- The rod hangs inside the suspension spring of a robot's drive wheel, keeps the spring in line and carries both end stops.
- Datum: the underside of a 2 mm steel deck, z = 0, with a 6.6 mm hole on the axis. A key reaches the hole from above.
- The spring, 17 mm inside, runs from the deck to a moving tab.
- The tab is 4 mm thick, with its top at z = −82 and an 11 mm hole on the axis. It moves 8 mm up and 8 mm down, guided elsewhere, and must not rub on the rod.
- The stops are two rubber rings, 16 mm across, 3 mm thick, with a 7.7 mm bore: one above the tab, one below.
- Loads: 140 N up if the robot stands on its drive wheels; 50 N down when it is lifted.
- The lower ring must come off for service.
- 600 a year.

Two diameters do the work, so this is a turned bar in free-cutting steel, zinc-plated. The upper part is 14 mm, which leaves 1.5 mm all round inside the spring. The tip is 8 mm: it grips the rubber rings by 0.3 mm and clears the tab's hole by 1.5 mm all round.

The step between them lies at z = −71. With a 3 mm ring under it, the tab stops after rising 8 mm. The step's ring-shaped face is 104 mm², but the tab has its 11 mm hole there, so only 59 mm² of the ring is squeezed between the two. 140 N gives 2.4 MPa, which rubber stands as an occasional stop.

Below, the second ring rests on a steel M8 washer (8.4 x 16 x 1.6), and the washer on a bought E-clip in a groove 6 mm across at z = −98.6. This puts the ring's underside at z = −97, which stops the tab after 8 mm of fall. The clip pulls off sideways, so the ring and spring can be changed. The rod ends 4 mm below the washer, at z = −102.6.

The clip alone would not do. It is about 12 mm across and the tab's hole 11 mm, so it would back the loaded part of the ring over a rim of only 0.5 mm, and not at all at its open side; under 50 N the ring could fold down round it. The washer is as wide as the ring, and backs it right out to its edge.

The head has a blind M6 thread, 12 mm deep, for one screw through the deck.

The part in CadQuery (millimetres):

```python
"""Guide rod. Hangs from the deck at z = 0. A buffer under its shoulder ends the wheel's rise, and one on a washer and clip ends the fall."""

import math
import cadquery as cq

PITCH = {3: 0.5, 4: 0.7, 5: 0.8, 6: 1}
CASTER_H = 68
CHASSIS_T = 8
CHASSIS_TOP = CASTER_H + CHASSIS_T
POST_L = 140
DECK_Z = CHASSIS_TOP + POST_L
MOUNT_T = 4
TRAVEL = 8  # straight up and down, so that driving and braking leave the wheel's load as it is
ROD_END = 4
ROD_TAP = 12
TAB_Z = 134
ROD_D = 14
ROD_TIP = 8
BUFFER = (16, 3)
WASHER_T = 1.6  # M8 washer under the lower buffer, which the clip is too small to back
ROD_SHOULDER, BUFFER_Z = TAB_Z + TRAVEL + BUFFER[1], TAB_Z - MOUNT_T - TRAVEL - BUFFER[1]


def tan(degrees):
    return math.tan(math.radians(degrees))


def tapped(d, depth):
    """A blind tapped hole that goes down from z = 0, with its core hole and drill point."""
    core, deep = (d - PITCH[d]) / 2, depth + 3 * PITCH[d]
    return turned([(0, 0), (d / 2, 0), (d / 2, -depth), (core, -depth), (core, -deep), (0, -deep - core / tan(59))])


def turned(profile):
    """A solid of revolution about z from points (radius, z)."""
    return cq.Workplane("XZ").polyline(profile).close().revolve(360, (0, 0, 0), (0, 1, 0))


ROD_GROOVE = (6, 0.75)  # for DIN 6799 6

r, tip, shoulder, seat, (groove, wide) = ROD_D / 2, ROD_TIP / 2, ROD_SHOULDER - DECK_Z, BUFFER_Z - WASHER_T - DECK_Z, ROD_GROOVE
guide = turned([(0, 0), (r, 0), (r, shoulder), (tip, shoulder), (tip, seat), (groove / 2, seat), (groove / 2, seat - wide), (tip, seat - wide), (tip, seat - ROD_END + 0.8),
                (tip - 0.8, seat - ROD_END), (0, seat - ROD_END)])
guide = guide.cut(tapped(6, ROD_TAP))

result = guide
```
